This endless track carries one side of an 8 kg pool robot over tiles, up walls and across dry coping. The front wheel drives it and it turns the rear one.

Datum: the wheels' inner end face, z outward.

- Two equal wheels, 185 mm apart, 36 mm wide. Each has 36 grooves between lands of 76.3 mm radius, at most 2 mm thick at the top and 2.3 at the foot; the grooves' floor is at 71.4.
- A guide rib, 2.6 mm thick at its foot, runs round each wheel at z = 20, almost as high as the lands.
- Notches in the wheels' outer edge, from z = 34, must stay free for a blade.
- The axles ride 85 mm above the floor.
- Room: a shell's edge 86.5 mm from the axles; z from −4 to 41.
- Pull: 31 N while skidding on dry ground, and up to 76 N if it jams.
- There is no tensioner, and the owner fits it by hand.
- Chlorinated or salt water, sun. 200,000 a year.

With no tensioner, the belt itself must supply the tension. It is therefore moulded 1.5 % short and stretched on, which pulls with an estimated 12 N. That is less than the drive's pull, so it must be tested against jumping teeth.

EPDM withstands pool chemicals and sun. The loop is pressed and cured in one piece round a toothed core, so it has no joint to open.

The wheels' pitch of 13.7 mm and their spacing give exactly 63 teeth. The belt is 4.4 mm thick and 38.5 mm wide, so peak pull and stretch together give 88 / 169 = 0.5 MPa. Ribs 4.3 mm high, one over each tooth, bring the axles to 85 mm.

Inside, the teeth end at one side of the wheels' guide rib. A lug at every third tooth stands on the other side, with 0.4 mm of play each way. This holds the track in both directions as the robot skids. The lugs stop at z = 33.5, clear of the notches.

The model, in CadQuery:

```python
"""Track. Here z = 0 is its own inner edge, 0.5 mm inward of the wheels' inner end face, so each z is 0.5 more than in the brief."""

from math import degrees, pi
import cadquery as cq

WHEELBASE, AXLE_Z = 185, 83
AXLE_Y = WHEELBASE / 2
TRACK_X, TRACK_WIDE, BELT = 153, 38.5, 4.4
TRACK_TEETH, WHEEL_TEETH = 63, 36  # inner teeth
TRACK_PITCH = 2 * WHEELBASE / (TRACK_TEETH - WHEEL_TEETH)  # along the middle of the belt, as fitted
WHEEL_R = WHEEL_TEETH * TRACK_PITCH / (2 * pi) - BELT / 2
TRACK_STRETCH = 2  # drawn as moulded, so far into the wheels: fitted, it is 1.5 % longer, pulls with about 12 N and lifts the robot by as much
TRACK_R = WHEEL_R + BELT - TRACK_STRETCH
RIB_HIGH = AXLE_Z - TRACK_R
DRUM_R = 71.4
LAND_AT = 20
GUIDE = 2.6
GUIDE_PLAY = 0.4
LUG_EVERY = 3
PRY = (8, 2)
WHEEL_X = 153.5
WHEEL_WIDE = 36


def track_places():
    """Evenly spaced places along the middle of the belt, y outward; a gap lies at its +x end."""
    r = TRACK_R - BELT / 2
    places, half_loop = [], WHEELBASE + pi * r
    for k in range(TRACK_TEETH):
        half, run = divmod(WHEELBASE + pi * r / 2 + (k + 0.5) * 2 * half_loop / TRACK_TEETH, half_loop)
        turn = degrees(max(run - WHEELBASE, 0) / r)
        places.append(
            cq.Location((0, 0, 0), (0, 0, 1), 180 * half)
            * cq.Location((min(run, WHEELBASE) - AXLE_Y, 0, 0))
            * cq.Location((0, 0, 0), (0, 0, 1), -turn)
            * cq.Location((0, r, 0))
        )
    return places


out, tip = BELT / 2, DRUM_R + 0.3 - WHEEL_R - BELT / 2
guide, gap, teeth_end = WHEEL_X + LAND_AT - TRACK_X, GUIDE / 2 + GUIDE_PLAY, WHEEL_WIDE - PRY[1]


def section(high, z):
    points = [(-2, out - 1), (2, out - 1), (0.9, out + high), (-0.9, out + high)]
    return cq.Wire.makePolygon([cq.Vector(x, y, z) for x, y in points], close=True)


def inner(z0, z1):
    return (
        cq.Workplane("XY", origin=(0, 0, z0))
        .polyline([(-3.7, tip), (3.7, tip), (4.9, 0.6 - out), (-4.9, 0.6 - out)])
        .close()
        .extrude(z1 - z0)
        .val()
    )


rib = cq.Solid.makeLoft(
    [section(RIB_HIGH - less, TRACK_WIDE - short) for less, short in ((0, TRACK_WIDE), (0, 3.5), (0.7, 1.4), (2.4, 0))],
    True,
)
places = track_places()
track = (
    cq.Workplane("XY")
    .slot2D(WHEELBASE + 2 * TRACK_R, 2 * TRACK_R)
    .slot2D(WHEELBASE + 2 * (TRACK_R - BELT), 2 * (TRACK_R - BELT))
    .extrude(TRACK_WIDE)
    .union(cq.Workplane("XY").pushPoints(places).eachpoint(rib))
    .union(cq.Workplane("XY").pushPoints(places).eachpoint(inner(0, guide - gap)))  # teeth
    .union(cq.Workplane("XY").pushPoints(places[::LUG_EVERY]).eachpoint(inner(guide + gap, teeth_end)))
)

result = track
```
